At the end of a stage's steel base, this part holds the drive screw's bearings and carries the motor. From the screw's axis and the base's end face (x = 0, motor at +x), two 13 × 4 mm bearings start 15.6 mm inside, in a channel 26 mm wide with its floor 10 mm below the axis and lower corners of 9.5 mm radius; a table slides 8 mm above the axis. A motor flange seats at x = 13, with M2.5 screws at y, z = (±16.5, 4) and (±16.5, −7) and 2.5 mm dowels at (±12, −5.5). The base has M2.5 threads at (±15.8, −2) and (±16.5, −7), 2.5 mm dowels at (±13, −7.5), and 6.3 mm screw heads standing out 1.9 mm at (±16.5, 4). A 14.7 mm socket must reach a nut behind the bearings, whose set screw at x = −3.3 is turned from above, and a 12 mm coupling has clamp screws at x = 0.65 and 11.15, y = 3.9, also turned from above. A cover 0.91 mm thick and 23 mm wide lies flush over the coupling from x = 2, with M2 screws at x = 6.3, y = ±9. A retainer plate in front of the bearings has M2 screws at y, z = (±9, 0). Thrust reaches 850 N; a hand on the motor adds 5 N m. Make 1,000 a year.

Bearing seat and base joint must be square to each other, or the screw runs tilted. I mill the part from 6061-T6 and cut seat, joint face, outline and the base's dowel holes in one set-up, from the bearing end. The motor flange's dowel holes open at the other end and take a second.

A nose 24 mm wide reaches 15.5 mm into the channel. Its seat is 7.9 mm deep, so the 8 mm pair stands 0.1 mm proud and a plate can always clamp it. The outer ring rests on a shoulder with a 10.4 mm bore. At 850 N that ring of contact, about 40 mm² inside the bearing's chamfer, sees 21 MPa.

From the motor end a 15.7 mm bore passes the socket and leaves room for the coupling. An 11 mm window above it opens onto both clamp screws and the nut's set screw. Notches 2.3 mm deep clear the base's screw heads.

The top stays 0.5 mm below the table, which leaves only 1 mm of wall above the bearings. With the motor pushed up, the lower base screws see about 310 N each. With it pushed down while 850 N of thrust pulls the part off the base, the upper ones see about 700 N each; an M2.5 screw of class 8.8 bears about 2 kN.

CAD program (CadQuery, mm):

```python
"""Bracket."""

import math
import cadquery as cq

SHEET = 0.91                # the coupling cover's thickness
PITCH = {1.6: 0.35, 2: 0.4, 2.5: 0.45, 3: 0.5, 4: 0.7}
TAP_DRILL = {2: 1.6, 2.5: 2.05, 3: 2.5, 4: 3.3}
CLEARANCE = {2: 2.2, 2.5: 2.8, 3: 3.4, 4: 4.5}
POINT = 140                 # the drills' point angle
TAP_MOUTH = 0.2
SUNK_MOUTH = 0.4            # under a countersunk head in thin sheet
CHIP_ROOM = 2               # pitches of drilled hole under a blind thread
M2_THREAD = 3.8
M25_THREAD = 6.5
DOWEL_D = 2.5
DOWEL_HOLE = 4.8
DOWEL_PRESS = 0.02
DOWEL_SLIP = 0.03
COVER_PLAY = 0.25
LEAD_IN = 0.3
BRACKET_L, BRACKET_W, BRACKET_CHAMFER = 13, 38, 2
BRACKET_TOP, BRACKET_BOTTOM = 7.5, -10.5
NOSE_L, NOSE_W, NOSE_BOTTOM = 15.5, 24, -9
NOSE_CHAMFERS = (3, 5.5)    # above, below
NOTCH_L, NOTCH_Z = 2.3, 0.3                     # room for the screw heads on the base's end face
BEARING_D, BEARING_W = 13, 4
BEARING_NIP = 0.1           # the matched pair stands proud, so that the retainer always clamps it
BEARING_SEAT = 2 * BEARING_W - BEARING_NIP
SHOULDER_D = 10.4
CAVITY_D = 15.7             # takes the lock nut's 10 mm socket, 14.7 across
WINDOW_X, WINDOW_W, WINDOW_R, WINDOW_FLOOR = -6.2, 11, 1.7, 3
WINDOW_EDGE = 0.3
LID_X, LID_W, LID_R = 2, 23, 2.4
LID_L = BRACKET_L - LID_X
LID_SCREW_X, LID_SCREWS = 6.3, 18
BRACKET_SCREWS = [(y, -2) for y in (-15.8, 15.8)]
BRACKET_SEAT = 5
BRACKET_DOWELS = [(y, -7.5) for y in (-13, 13)]
FLANGE_SCREW_Y = 16.5
UPPER_SCREWS = [(i * FLANGE_SCREW_Y, 4) for i in (-1, 1)]
THROUGH_SCREWS = [(i * FLANGE_SCREW_Y, -7) for i in (-1, 1)]  # they run on into the base
FLANGE_DOWELS = [(y, -5.5) for y in (-12, 12)]
M25_BORE = 4.8
RETAINER_SCREWS = 18
RETAINER_THREAD = 5
BOTH = (-1, 1)


def drill_point(d):
    return d / 2 / math.tan(math.radians(POINT / 2))


def turned(profile):
    """A solid round z through (radius, z) points."""
    return cq.Workplane("XZ").polyline(profile).close().revolve(360, (0, 0), (0, 1)).val()


def tapped(size, depth, mouth=TAP_MOUTH):
    """The room of a blind tapped hole below z = 0."""
    core, floor = TAP_DRILL[size], depth + CHIP_ROOM * PITCH[size]
    rim = [(size / 2 + mouth, 0), (size / 2, -mouth)]
    return turned([(0, 0), *rim, (size / 2, -depth), (core / 2, -depth), (core / 2, -floor), (0, -floor - drill_point(core))])


def tapped_at(places, *thread):
    """Tapped holes at all points of a workplane."""
    return places.eachpoint(lambda place: tapped(*thread).moved(place), True)


def outline(width, top, bottom, upper, lower):
    """Corners of a rectangle with chamfers above and below, anticlockwise."""
    right = [(width / 2 - lower, bottom), (width / 2, bottom + lower), (width / 2, top - upper), (width / 2 - upper, top)]
    return right + [(-y, z) for y, z in reversed(right)]


BRACKET_OUTLINE = outline(BRACKET_W, BRACKET_TOP, BRACKET_BOTTOM, BRACKET_CHAMFER, BRACKET_CHAMFER)
NOSE_OUTLINE = outline(NOSE_W, BRACKET_TOP, NOSE_BOTTOM, *NOSE_CHAMFERS)

# Workplanes that look out of the part; the rear ones have z, y as their axes
flange = cq.Workplane("YZ", origin=(BRACKET_L, 0, 0))
base_end = cq.Workplane("ZY")
nose_end = cq.Workplane("ZY", origin=(-NOSE_L, 0, 0))

notches = (
    cq.Workplane("XY", origin=(0, 0, NOTCH_Z))
    .pushPoints([(0, i * NOSE_W) for i in BOTH])
    .box(2 * NOTCH_L, NOSE_W, BRACKET_TOP, centered=(True, True, False))
    .edges("|Z").fillet(WINDOW_R)
)
nose = cq.Workplane("YZ").polyline(NOSE_OUTLINE).close().extrude(-NOSE_L)
bracket = (
    cq.Workplane("YZ").polyline(BRACKET_OUTLINE).close().extrude(BRACKET_L)
    .cut(notches)
    .union(nose)
)

# seat of the bearing pair
bracket = bracket.copyWorkplane(nose_end).cskHole(BEARING_D, BEARING_D + 2 * LEAD_IN, 90, BEARING_SEAT)
bracket = bracket.copyWorkplane(nose_end).hole(SHOULDER_D)
# room of lock nut and coupling
bracket = bracket.copyWorkplane(flange).hole(CAVITY_D, BRACKET_L - WINDOW_X)

window = (
    cq.Workplane("XY", origin=(WINDOW_X, 0, WINDOW_FLOOR))
    .box(BRACKET_L + NOSE_L, WINDOW_W, BRACKET_TOP, centered=(False, True, False))
    .edges("|Z").fillet(WINDOW_R)
)
# the window's edge is broken
window_edge = (
    cq.Workplane("XY", origin=(WINDOW_X + (BRACKET_L + NOSE_L) / 2, 0, BRACKET_TOP - WINDOW_EDGE))
    .placeSketch(cq.Sketch().rect(BRACKET_L + NOSE_L, WINDOW_W).vertices().fillet(WINDOW_R))
    .extrude(WINDOW_EDGE, taper=-45)
)
# the coupling cover lies flush
lid = (
    cq.Workplane("XY", origin=(LID_X - COVER_PLAY, 0, BRACKET_TOP - SHEET))
    .box(2 * LID_L, LID_W + 2 * COVER_PLAY, SHEET, centered=(False, True, False))
    .edges("|Z").fillet(LID_R + COVER_PLAY)
)
bracket = bracket.cut(window).cut(window_edge).cut(lid)

lid_screws = (
    cq.Workplane("XY", origin=(0, 0, BRACKET_TOP - SHEET))
    .pushPoints([(LID_SCREW_X, i * LID_SCREWS / 2) for i in BOTH])
)
retainer_screws = nose_end.pushPoints([(0, i * RETAINER_SCREWS / 2) for i in BOTH])
bracket = (
    bracket
    .cut(tapped_at(lid_screws, 2, M2_THREAD, SUNK_MOUTH))
    .cut(tapped_at(retainer_screws, 2, RETAINER_THREAD))
    .cut(tapped_at(flange.pushPoints(UPPER_SCREWS), 2.5, M25_THREAD))
)

bracket = (
    bracket.copyWorkplane(flange).pushPoints(BRACKET_SCREWS)
    .cboreHole(CLEARANCE[2.5], M25_BORE, BRACKET_L - BRACKET_SEAT, BRACKET_L)
)
bracket = bracket.copyWorkplane(flange).pushPoints(THROUGH_SCREWS).hole(CLEARANCE[2.5], BRACKET_L)
bracket = (
    bracket.copyWorkplane(base_end).pushPoints([(z, y) for y, z in BRACKET_DOWELS])
    .hole(DOWEL_D + DOWEL_SLIP, DOWEL_HOLE)
)
bracket = bracket.copyWorkplane(flange).pushPoints(FLANGE_DOWELS).hole(DOWEL_D - DOWEL_PRESS, DOWEL_HOLE)

result = bracket
```
